A small belt drives the wave generator of a strain wave gear in a robot's wrist. One shaft joins the two. Datum: the inner face of the wave generator; positions along the axis, outward positive.

- Wave generator: 0 to 11.1 mm, bore 8 mm with two flats 7 mm apart. It needs a stop at 0.
- Inner bearing: 4 x 9 x 4 mm, from -14.3 to -10.3 mm.
- Outer bearing: 6 x 12 x 4 mm, from 11.5 to 15.5 mm.
- Belt pulley: 17 to 30 mm, bore 6 mm with flats 5 mm apart; belt centre at 21 mm, pitch radius 7.6 mm.
- Torque 0.54 N m at peak, 3,750 rpm, both directions.
- Everything slides on from the outer end except the inner bearing.
- Grease inside, dry at the pulley.

150 are needed a year.

Everything but the inner bearing goes on from the outside, so the diameters step down outward: 11, 8, then 6 mm. That makes a plain turned shaft, 44.3 mm long, in C45. The edge of the 11 mm part is the wave generator's stop. Inward the shaft tapers to a 4 mm journal.

Torque passes through flats, not keys, since a keyway would take too much from a 6 mm shaft. They are milled to suit the 7 and 5 mm bores.

The worst bending is at the outer bearing. The belt's pull is 0.54 / 0.0076 = 71 N, at 7.5 mm from the bearing's middle. On 6 mm diameter that is 25 MPa, and if belt tension doubles it, 50 MPa, which suits this steel.

The bearing seats are 0.005 mm over nominal, so the inner rings do not creep. The places for wave generator and pulley are 0.04 mm under and slide on by hand. The wave generator is bonded there, and an M3 set screw on a flat holds the pulley.

The pulley must stay dry, and only the outer bearing parts it from the grease. The metal shields of an MR126 ZZ would leave a gap that grease can creep through. So that bearing is an MR126 2RS, with rubbing seals and the same 6 x 12 x 4 mm. At 3,750 rpm the seals' lips, on about 8 mm diameter, slide at 1.6 m/s, which their rubber stands. The shaft needs no seat for a seal of its own.

The model, in build123d:

```python
"""Wave shaft. z points outward; the datum, the wave generator's inner face, lies at z = 20."""

from collections import namedtuple
from build123d import *

WORLD = Location()
Metric = namedtuple("Metric", "pitch clear head cbore key")
METRIC = {2: Metric(0.4, 2.4, 3.8, 4.4, 1.5), 2.5: Metric(0.45, 2.9, 4.5, 5, 2), 3: Metric(0.5, 3.4, 5.5, 6, 2.5),
          4: Metric(0.7, 4.5, 7, 8, 3), 5: Metric(0.8, 5.5, 8.5, 10, 4), 6: Metric(1, 6.6, 10, 11, 5),
          8: Metric(1.25, 9, 13, 15, 6), 10: Metric(1.5, 11, 16, 18, 8), 12: Metric(1.75, 13.5, 18, 20, 10), 16: Metric(2, 17.5, 24, 26, 14)}
K5 = 0.005
SLIP = 0.04  # play of a pilot or bonded seat; it comes off the shaft
Seat = namedtuple("Seat", "plane d depth cored lead", defaults=(0, 0))  # round pocket or bore; cored: the hole that is there before; lead: its chamfer
Spigot = namedtuple("Spigot", "plane d depth around")  # a round boss that is left standing in a wider circle
Pocket = namedtuple("Pocket", "plane corners depth")  # corners: (x, y) or (x, y, radius)
Rebate = namedtuple("Rebate", "plane corners depth")  # what lies outside the corners is cut away
Bevel = namedtuple("Bevel", "plane corners size")  # a chamfer round the outside of the corners
Groove = namedtuple("Groove", "plane size width depth")  # runs round an oblong: size is the x, y and corner radius of its middle line


def facing(way, at, origin=(0, 0, 0)):
    """The plane whose z points along way, at that coordinate. Its x is the piece's x, or its y on an X face."""
    axis, sign = "XYZ".index(way[1]), 1 if way[0] == "+" else -1
    origin = [at if k == axis else v for k, v in enumerate(origin)]
    return Plane(origin, x_dir=(0, 1, 0) if axis == 0 else (1, 0, 0), z_dir=[sign * (k == axis) for k in range(3)])


def grid(x, y, centre=(0, 0)):
    return [(centre[0] + i * x / 2, centre[1] + j * y / 2) for i, j in ((1, 1), (-1, 1), (-1, -1), (1, -1))]


def oblong(x, y, r, centre=(0, 0)):
    return [(*p, r) for p in grid(x, y, centre)]


def outline(corners, plane=Plane.XY):
    """A polygon whose corners (x, y, radius) are rounded."""
    with BuildSketch(plane) as sketch:
        Polygon(*[c[:2] for c in corners], align=None)
        for x, y, r in (c for c in corners if len(c) == 3):
            fillet(sketch.vertices().sort_by_distance((x, y, 0))[0], r)
    return sketch.sketch


def turned(profile, frame=WORLD, mode=Mode.ADD):
    """Revolves a half section of (diameter, z) or (diameter, z, corner radius) about the frame's z."""
    section = outline([(c[0] / 2, *c[1:]) for c in profile], Plane(frame * Rot(90, 0, 0)))
    revolve(section, Axis(frame.position, Plane(frame).z_dir), mode=mode)


def machine(*features):
    """Cuts holes, seats and pockets into the part that is being built."""
    for f in features:
        if isinstance(f, Pocket):
            extrude(outline(f.corners, f.plane), -f.depth, dir=f.plane.z_dir, mode=Mode.SUBTRACT)
        elif isinstance(f, Rebate):
            extrude(outline(grid(1000, 1000), f.plane) - outline(f.corners, f.plane), -f.depth, dir=f.plane.z_dir, mode=Mode.SUBTRACT)
        elif isinstance(f, Bevel):
            foot, rise = f.plane.offset(-f.size), f.plane.z_dir * f.size
            add(Solid.extrude(outline(grid(1000, 1000), foot).face(), rise) - Solid.extrude_taper(outline(f.corners, foot).face(), rise, 45), mode=Mode.SUBTRACT)
        elif isinstance(f, Groove):
            x, y, r = f.size
            outer, inner = (outline(oblong(x + w, y + w, r + w / 2), f.plane) for w in (f.width, -f.width))
            extrude(outer - inner, -f.depth, dir=f.plane.z_dir, mode=Mode.SUBTRACT)
        elif isinstance(f, Seat) and f.lead:
            turned([(0, -f.depth), (f.d, -f.depth), (f.d, -f.lead), (f.d + 2 * f.lead, 0), (0, 0)], f.plane.location, Mode.SUBTRACT)
        elif isinstance(f, Spigot):
            turned(ring(f.around, f.d, -f.depth, 0), f.plane.location, Mode.SUBTRACT)
        elif isinstance(f, Seat):
            with Locations(f.plane):
                Cylinder(f.d / 2, f.depth, align=(Align.CENTER, Align.CENTER, Align.MAX), mode=Mode.SUBTRACT)
        else:
            with Locations(f.plane), Locations(*f.spots):
                top = (Align.CENTER, Align.CENTER, Align.MAX)
                Cylinder(f.d / 2, f.depth, align=top, mode=Mode.SUBTRACT)
                if f.kind == "tap":
                    pitch = METRIC[f.d].pitch
                    Cylinder((f.d - pitch) / 2, f.depth + 3 * pitch, align=top, mode=Mode.SUBTRACT)
                elif f.kind == "sunk":
                    Cone(0, f.head[0] / 2, f.head[0] / 2, align=top, mode=Mode.SUBTRACT)
                elif f.head:
                    Cylinder(f.head[0] / 2, f.head[1], align=top, mode=Mode.SUBTRACT)


def ring(outside, inside, z0, z1, edge=0):
    """Half section of a plain ring, its outer edges chamfered."""
    if not edge:
        return [(inside, z0), (outside, z0), (outside, z1), (inside, z1)]
    return [(inside, z0), (outside - 2 * edge, z0), (outside, z0 + edge), (outside, z1 - edge), (outside - 2 * edge, z1), (inside, z1)]


def lathe_piece(profile, *features):
    with BuildPart() as piece:
        turned(profile)
        machine(*features)
    return piece.part


Bearing = namedtuple("Bearing", "name bore outside width")
BEARING_MR126 = Bearing("ball bearing MR126 2RS, 6 x 12 x 4", 6, 12, 4)  # its rubbing seals keep the grease from the pulley


def flats(d, across, z0, z1):
    """The two pockets that leave a shaft's flats; each is cut from the side."""
    return [Pocket(facing(way, sign * (d / 2 + 0.5)), grid(d + 2, z1 - z0, (0, sign * (z0 + z1) / 2)), (d - across) / 2 + 0.5 + SLIP / 2) for way, sign in (("+X", 1), ("-X", -1))]


CupSet = namedtuple("CupSet", "name od width pcd count pitch_d cup boss bore boss_pcd hub hub_h")
CUP_17 = CupSet("strain wave reducer, cup component set 17, 100 to 1, 24 N m", 60, 6.5, 54, 12, 43.2, 21.4, 27.2, 11, 19, 18.8, 4.6)
CUP_FLOOR = 3.6
Belt = namedtuple("Belt", "name pitch teeth width pulleys land back tooth flange")
WRIST_BELT = Belt("timing belt round-tooth 3 mm, 6 wide, endless, 168 long, 56 teeth", 3, 56, 6, (16, 16), 0.38, 0.85, (1.15, 1.75, 1), 0.5)


def pulley_half(b):
    return b.width / 2 + 0.5 + b.flange


WRIST_HUB = (12, 5)  # diameter, length
SPLINE_Y, WRIST_BELT_Y, DOME_Y = 20, 41, 36.5
SHAFT_D = 6
SHAFT_FLATS = 5
PULLEY_START, PULLEY_END = WRIST_BELT_Y - pulley_half(WRIST_BELT), WRIST_BELT_Y + pulley_half(WRIST_BELT) + WRIST_HUB[1]
CUP_Y = SPLINE_Y - CUP_17.cup
CLAMP_Y, CLAMP_T = CUP_Y + CUP_FLOOR, 2.5
PILOT_Y = CLAMP_Y + CLAMP_T + 1  # the small bearing inside the cup
BRIDGE_Y = DOME_Y - 1 - BEARING_MR126.width
WAVE_D, WAVE_FLATS = 8, 7
WAVE_SHAFT = [(0, PILOT_Y), (3.5, PILOT_Y), (4 + K5, PILOT_Y + 0.3), (4 + K5, PILOT_Y + 4), (5.5, PILOT_Y + 4), (5.5, PILOT_Y + 5), (11, PILOT_Y + 8), (11, SPLINE_Y), (WAVE_D - SLIP, SPLINE_Y), (WAVE_D - SLIP, BRIDGE_Y),
              (6 + K5, BRIDGE_Y), (6 + K5, DOME_Y - 1), (SHAFT_D - SLIP, DOME_Y - 0.5), (SHAFT_D - SLIP, PULLEY_END - 0.4), (SHAFT_D - 0.8, PULLEY_END), (0, PULLEY_END)]
WAVE_SHAFT_CUTS = [*flats(WAVE_D, WAVE_FLATS, SPLINE_Y, BRIDGE_Y + 1), *flats(SHAFT_D, SHAFT_FLATS, PULLEY_START, PULLEY_END + 1)]

result = lathe_piece(WAVE_SHAFT, *WAVE_SHAFT_CUTS)
```
